The fixed tube in the middle of a robot's turning base joint keeps gear oil away from the cables.

- Datum: the gearbox's fixed face, height 0; all heights run upward from it.
- It is held in a 110 mm H7 bore from 0 to 58 mm.
- Above that a gear shaft with a 114 mm bore turns round it at up to 660 rpm, and must not touch.
- A shaft seal for 110 mm runs on it from 196 to 208 mm, turning at up to 100 degrees/s.
- The cables' plastic lining goes in from the top and needs a 102 mm bore: it is 101.7 mm across, and from 182 to 212 mm it is 102.09 mm and held by its press fit.
- Oil outside, dry inside; no outer load.
- 3,000 a year.

Between a 110 mm seal and a 102 mm lining there is room for a thin wall and no flange, so the tube is held by its fit alone. The lower 58 mm is 0.09 mm over size and is pressed into the gearbox. That needs no screws and closes the oil's way down past the joint.

The rest is 110 mm, which leaves 2 mm all round to the turning shaft. At 212 mm long it ends 4 mm above the seal. A 102 mm bore leaves a 4 mm wall. I bore its top 30 mm to H7, at most 0.035 mm over size, so that the lining's 102.09 mm still grips by at least 0.055 mm.

I turn it from C45 in two chuckings and grind the outside, for the press fit and for the seal's lip. The lip slides at only 0.1 m/s, so I leave the steel unhardened. Chamfers of 1 mm lead it into the bore. For the seal that is too little: the end is still 108 mm across, where the lip wants about 104.5 mm, and a chamfer that deep would leave only 0.25 mm of rim beside the bore's own chamfer. So the seal must go on over a thin tapered fitting sleeve, or the edge can fold or cut its lip.

The part in FreeCAD (millimetres):

```python
"""Cable tube."""

import FreeCAD as App
import Part
from FreeCAD import Vector


def press(d):
    """The interference of a turned shaft in an H7 bore: twice what the two sizes stray."""
    return round(0.019 * d ** (1 / 3), 2)


CABLE_WAY = 110  # bore through gearbox 1

# steps of (diameter, length) outside and inside
outside = [(CABLE_WAY + press(CABLE_WAY), 58), (CABLE_WAY, 154)]
inside = (CABLE_WAY - 8, 212)
chamfer = 1

seat_r = outside[0][0] / 2
tube_r = outside[1][0] / 2
bore_r = inside[0] / 2
step_z = outside[0][1]
length = inside[1]

# half section in the XZ plane from corners (r, z)
profile = [
    (seat_r - chamfer, 0),
    (seat_r, chamfer),
    (seat_r, step_z),
    (tube_r, step_z),
    (tube_r, length - chamfer),
    (tube_r - chamfer, length),
    (bore_r + chamfer, length),
    (bore_r, length - chamfer),
    (bore_r, chamfer),
    (bore_r + chamfer, 0),
]
points = [Vector(r, 0, z) for r, z in profile]
section = Part.Face(Part.makePolygon(points + points[:1]))

result = section.revolve(Vector(0, 0, 0), Vector(0, 0, 1), 360)
Part.show(result)
```
